- First reduction in the drive of a floor robot's brush roller: it takes power from the motor pinion and passes it to an idler.
- Datum: gear case plate at z 0; the cover's inner face is at z 8.2.
- It turns on a fixed 2 mm steel pin.
- Motor pinion: brass, 12 teeth, module 0.6, shift +0.3, 20°, 16.8 mm away, z 0.5 to 5.5, 8,000 rpm.
- Idler: acetal, 32 teeth, module 0.7, shift −0.2, 16.1 mm away, z 4 to 7.7.
- Reduction from the motor to this part: 3.67.
- Peak torque on this part 0.065 N m, which is 0.12 N m at the roller.
- Greased and closed; should run quietly for years.
- 50,000 a year.

The centre distances and the reduction settle the teeth: 44 at module 0.6 for the pinion, and 14 at module 0.7 for the idler. Both sets are moulded as one acetal gear, so no joint has to carry the torque between them. Acetal runs on the steel pin without a bush, in a 2.1 mm bore nearly 8 mm long.

The smaller set is loaded most: 0.065 / 0.0049 = 13 N. Over 3.7 mm of contact and a form factor of 0.3, that is 17 MPa at the root. It is 4.5 mm wide, so it covers the idler's full face. The large set is 2.9 mm wide and ends 0.5 mm short of the idler.

Flanks are thinned slightly for backlash. A ring-shaped recess leaves a web of 1.8 mm, so that the disc cools evenly and stays round. A small hub stands 0.4 mm proud and keeps the teeth off the plate.

The part in build123d (millimetres):

```python
"""Roller gear."""

import math
from build123d import *

DRAFT = 0.6
LEAD_IN = 0.3  # chamfer at the mouth of a seat
ROLLER_TRAIN = [(0.6, 12, 44, 0.3), (0.7, 14, 32, 0.2), (0.7, 32, 26, -0.2)]
BACKLASH = 0.09  # modules, off each gear
GEAR_PIN_D = 2


def polar(r, angle, about=(0, 0)):
    return (about[0] + r * math.cos(math.radians(angle)), about[1] + r * math.sin(math.radians(angle)))


def contour(*points):
    """A closed outline of lines; a pair of points stands for an arc through the first to the second."""
    with BuildSketch() as sketch:
        with BuildLine():
            here = points[0]
            for step in (*points[1:], points[0]):
                if isinstance(step[0], tuple):
                    ThreePointArc(here, *step)
                    here = step[1]
                elif math.dist(here, step) > 1e-6:
                    Line(here, step)
                    here = step
        make_face()
    return sketch.sketch


def disc(d, *centres):
    with BuildSketch() as sketch:
        with Locations(*(centres or [(0, 0)])):
            Circle(d / 2)
    return sketch.sketch


def edges_at(shape, z):
    return ShapeList(edge for edge in shape.edges() if all(abs((edge @ t).Z - z) < 0.001 for t in (0, 0.5, 1)))


def prism(outline, z0, z1, draft=DRAFT, true_at=None, on=Plane.XY, r=0):
    """An outline drawn from z0 to z1, narrowing by the draft; it has its true size at z0, or at true_at. r rounds its edges at z1."""
    neutral, solids = Plane((0, 0, z0 if true_at is None else true_at), z_dir=(0, 0, z1 - z0)), []
    for face in outline.faces():
        solid = Solid.extrude(Pos(0, 0, z0) * face, (0, 0, z1 - z0))
        if draft:
            solid = solid.draft([f for f in solid.faces() if abs(f.normal_at().Z) < 0.5], neutral, draft)
        solids.append(on * (solid.fillet(r, edges_at(solid, z1)) if r else solid))
    return Part(solids)


def slab(*sizes, **words):
    add(prism(*sizes, **words))


def pocket(*sizes, **words):
    add(prism(*sizes, **words), mode=Mode.SUBTRACT)


def turned(*points, at=(0, 0)):
    """An outline in (r, z), revolved about an upright axis; its seam lies to the rear."""
    return Pos(*at) * Solid.revolve((Plane((0, 0, 0), x_dir=(0, -1, 0), z_dir=(-1, 0, 0)) * contour(*points)).face(), 360, Axis.Z)


def lead_ins(d, points, mouth, floor):
    """Chamfers the mouths of round holes that run from mouth toward floor."""
    step = mouth + math.copysign(LEAD_IN, floor - mouth)
    for point in points:
        add(turned((0, mouth), (d / 2 + LEAD_IN, mouth), (d / 2, step), (0, step), at=point), mode=Mode.SUBTRACT)


def bores(d, points, mouth, floor):
    """Straight holes with a lead-in."""
    pocket(disc(d, *points), mouth, floor, 0)
    lead_ins(d, points, mouth, floor)


def tip_radius(module, count, shift):
    return module * (count / 2 + shift + (0.9 if count < 15 else 1))


def teeth(module, count, shift):
    """An involute spur gear of 20 degrees, one tooth on +x."""
    pressure, pitch, tip = math.radians(20), module * count / 2, tip_radius(module, count, shift)
    base, root, involute = pitch * math.cos(pressure), pitch - module * (1.25 - shift), lambda a: math.tan(a) - a
    half = lambda r: math.degrees((math.pi / 2 + 2 * shift * math.tan(pressure) - BACKLASH) / count + involute(pressure) - involute(math.acos(min(base / r, 1))))
    foot, points = base if base - root > 0.3 * module else root, []
    for k in range(count):
        flank = lambda r, side: polar(r, 360 * k / count + side * half(r))
        middle = (foot + tip) / 2
        points += [flank(root, -1), flank(foot, -1), (flank(middle, -1), flank(tip, -1)), flank(tip, 1), (flank(middle, 1), flank(foot, 1)), flank(root, 1)]
    return contour(*points)


def pinion_teeth(stage):
    return teeth(stage[0], stage[1], stage[3])


def wheel_teeth(stage):
    return teeth(stage[0], stage[2], -stage[3])


def root_diameter(stage):
    return stage[0] * (stage[2] - 2.5 - 2 * stage[3])


large = ROLLER_TRAIN[0]
large_z = (0.6, 3.5)
small = ROLLER_TRAIN[1]
small_z = (3.5, 8)
hub_z = 0.2

with BuildPart() as gear:
    slab(wheel_teeth(large), *large_z, 0)
    slab(pinion_teeth(small), *small_z, 0)
    slab(disc(4.4), hub_z, large_z[0], 0)
    pocket(disc(root_diameter(large) - 3.6) - disc(4.4), large_z[0], large_z[1] - math.copysign(1.8, large_z[1] - large_z[0]), 0)
    bores(GEAR_PIN_D + 0.1, [(0, 0)], hub_z, small_z[1])
    lead_ins(GEAR_PIN_D + 0.1, [(0, 0)], small_z[1], hub_z)

result = gear.part
```
